- What it does: closes the rear of a servomotor over its encoder, against coolant splash (IP54).
- Datum: joint face z = 0, rearward positive, y up, shaft on the axis.
- Casting in front: end outline 82.3 round, with side ribs 83.3 across and 34.7 high, a bottom rib 49.3 wide down to y −41.6 and a pad 61.3 wide up to y 42; round opening 76.2 across and 4.1 deep, with two corners at the top, out to (±23, 38.1), which the flange must cover; M2.5 threads at (±28, 33.7) and (±21.5, −38), for screws 8 long; a rubber gasket round the opening stands 0.35 proud and must be pressed flush.
- Inside: encoder 37.5 across, ending at z 36.1; its carrier, 68 across, to z 13.
- Wires near the wall: a harness at 116° out to radius 37.4, as far as z 15; a plug at 71° out to radius 37.2, as far as z 6.
- Room behind the joint: 58 mm.
- Temperature about 110 °C. Quantity: 10,000 a year.

The cover needs a stiff flat flange and a deep thin cup, at a volume that pays for a die. A380, pressure die-cast in a two-part die, gives both; the joint face and the lugs' outsides are turned, the holes are drilled and the outside is painted.

The cup is 76.4 mm inside at its mouth and tapers by 1.4° so that it leaves the die. At z 15 that still leaves 0.4 mm outside the harness. The inside is 37.2 mm deep, 1.1 mm more than the encoder needs, and the cover reaches 39.5 mm behind the joint. With its lugs it is 43.3 mm long. Walls are about 2.2 mm round the side and 2.3 mm at the end; the corners of the three outside flats and the ribs behind the lugs thicken the side to as much as 4.9 mm.

Three lugs, 76.1 mm across, hold it in the opening to 0.05 mm sideways and downward. Upward the screws' holes leave it 0.2 mm, which only adds room over the wires. They stand at both sides and at the bottom, since the wires cross the joint at the top.

The 3.5 mm flange presses the gasket down until metal meets metal. The two lower screw heads are sunk flush.

CAD program (CadQuery, mm):

```python
"""Cover. The joint face is z = 0, but z runs forward here: the cup lies at negative z, the lugs at positive z."""

import math
import cadquery as cq

SQUARE = 84
HALF = SQUARE / 2
RIB_W = 50  # bottom rib
ROOT_R = 1.5
BARREL_D = 83
LEAD_IN = 0.5
SIDE_RIB_W = 35.4
PAD_W = 62
PAD_ROOT_R = 5
MOUTH_D = 76.2
COVER_L = 39.5
COVER_FLANGE_T = 3.5
COVER_INSET = 0.3  # its flange meets the drafted end of the casting in front
CUP_D, CUP_FLATS, CUP_RIB_W, CUP_END_R, CUP_DRAFT = 80.6, 81, 32, 7.5, 1.4
COVER_WALL, COVER_ID = 2.3, 76.4
LUG_D, LUG_W, LUG_H, LUG_T = MOUTH_D - 0.1, 5, 3.8, 2.2  # pilot lugs
LUG_ANGLES = (0, 180, 270)
COVER_SCREWS = [(side * x, y) for x, y in ((28, 33.7), (21.5, -38)) for side in (1, -1)]
COVER_HOLE, COVER_SINK_D = 2.9, 5
COVER_SEATS = [COVER_FLANGE_T if y > 0 else COVER_FLANGE_T - 1.3 for _, y in COVER_SCREWS]  # the lower heads are sunk flush


def polar(radius, degrees):
    return radius * math.cos(math.radians(degrees)), radius * math.sin(math.radians(degrees))


def lean(depth, degrees):
    return depth * math.tan(math.radians(degrees))


def turned(*points):
    """A solid of revolution about z through (radius, z) points."""
    return cq.Workplane("XZ").polyline(points).close().revolve(360, (0, 0, 0), (0, 1, 0))


def radius_of(vertex):
    return math.hypot(vertex.X, vertex.Y)


def rear_outline(inset, top):
    """The flange's outline, after the casting in front: barrel, side ribs, bottom rib and top pad."""
    outline = (
        cq.Sketch()
        .circle(BARREL_D / 2 - inset)
        .rect(SQUARE - 2 * inset, SIDE_RIB_W - 2 * inset)
        .push([(0, -(HALF - inset) / 2)])
        .rect(RIB_W - 2 * inset, HALF - inset)
        .reset()
        .push([(0, top / 2)])
        .rect(PAD_W - 2 * inset, top)
        .reset()
        .clean()
    )
    outline.vertices().filter(lambda v: SIDE_RIB_W / 2 + 1 < v.Y < top - 1).fillet(PAD_ROOT_R + inset).reset()
    return outline.faces().val().outerWire()


def cup_outline():
    outline = (
        cq.Sketch()
        .circle(CUP_D / 2)
        .rect(CUP_FLATS, CUP_RIB_W)
        .push([(0, CUP_FLATS / 4)])
        .rect(CUP_RIB_W, CUP_FLATS / 2)
        .reset()
        .clean()
    )
    outline.vertices().filter(lambda v: radius_of(v) < CUP_FLATS / 2).fillet(ROOT_R).reset()
    return outline.faces().val().outerWire()


def cover_room():
    """The cup's inside."""
    mouth, depth = COVER_ID / 2, COVER_L - COVER_WALL
    room = turned((0, 0), (mouth, 0), (mouth - lean(depth, CUP_DRAFT), -depth), (0, -depth))
    return room.edges("<Z").fillet(CUP_END_R - COVER_WALL)


def cover_ribs():
    """Three ribs inside the cup, which stand out of it as pilot lugs."""
    depth = COVER_L + LUG_H - COVER_WALL
    inner, outer = LUG_D / 2 - LUG_T, LUG_D / 2 + LUG_T
    front = cq.Wire.makePolygon(
        [
            cq.Vector(inner, -LUG_W / 2, LUG_H),
            cq.Vector(outer, -LUG_W / 2 - 3 * LUG_T, LUG_H),
            cq.Vector(outer, LUG_W / 2 + 3 * LUG_T, LUG_H),
            cq.Vector(inner, LUG_W / 2, LUG_H),
        ],
        close=True,
    )
    back = front.offset2D(lean(depth, CUP_DRAFT), "intersection")[0].translate(cq.Vector(0, 0, -depth))
    rib = cq.Solid.makeLoft([front, back], True)
    ribs = [rib.rotate(cq.Vector(0, 0, 0), cq.Vector(0, 0, 1), angle) for angle in LUG_ANGLES]
    return cq.Workplane(obj=cq.Compound.makeCompound(ribs))


def make_cover():
    straight = COVER_L - COVER_FLANGE_T - CUP_END_R
    outline = cup_outline()

    def section(z, inset):
        return outline.scale(1 - 2 * inset / CUP_D).translate(cq.Vector(0, 0, z))

    draft = lean(COVER_FLANGE_T, CUP_DRAFT)
    flange = [
        rear_outline(COVER_INSET, HALF),
        rear_outline(COVER_INSET + draft, HALF - draft).translate(cq.Vector(0, 0, -COVER_FLANGE_T)),
    ]
    waist = lean(straight, CUP_DRAFT)
    wall = [section(-COVER_FLANGE_T, 0), section(CUP_END_R - COVER_L, waist)]
    end = [section(CUP_END_R - COVER_L - rise, waist + CUP_END_R - run) for run, rise in (polar(CUP_END_R, 15 * k) for k in range(7))]
    lug = LUG_D / 2
    lug_envelope = turned(
        (0, LUG_H),
        (lug - LEAD_IN, LUG_H),
        (lug, LUG_H - LEAD_IN),
        (lug, 0),
        (lug + 1, 0),
        (lug + 1, CUP_END_R - COVER_L),
        (lug - LUG_T, COVER_WALL - COVER_L),
        (0, COVER_WALL - COVER_L),
    )
    holes = cq.Workplane("XY").pushPoints(COVER_SCREWS).circle(COVER_HOLE / 2).extrude(-COVER_FLANGE_T)
    sinks = (
        cq.Workplane("XY")
        .pushPoints([(x, y, -seat) for (x, y), seat in zip(COVER_SCREWS, COVER_SEATS) if seat < COVER_FLANGE_T])
        .circle(COVER_SINK_D / 2)
        .extrude(-COVER_FLANGE_T)
    )
    return (
        cq.Workplane(obj=cq.Solid.makeLoft(flange, True))
        .union(cq.Workplane(obj=cq.Solid.makeLoft(wall, True)))
        .union(cq.Workplane(obj=cq.Solid.makeLoft(end)))
        .cut(cover_room())
        .union(cover_ribs().intersect(lug_envelope))
        .cut(holes)
        .cut(sinks)
    )


result = make_cover()
```
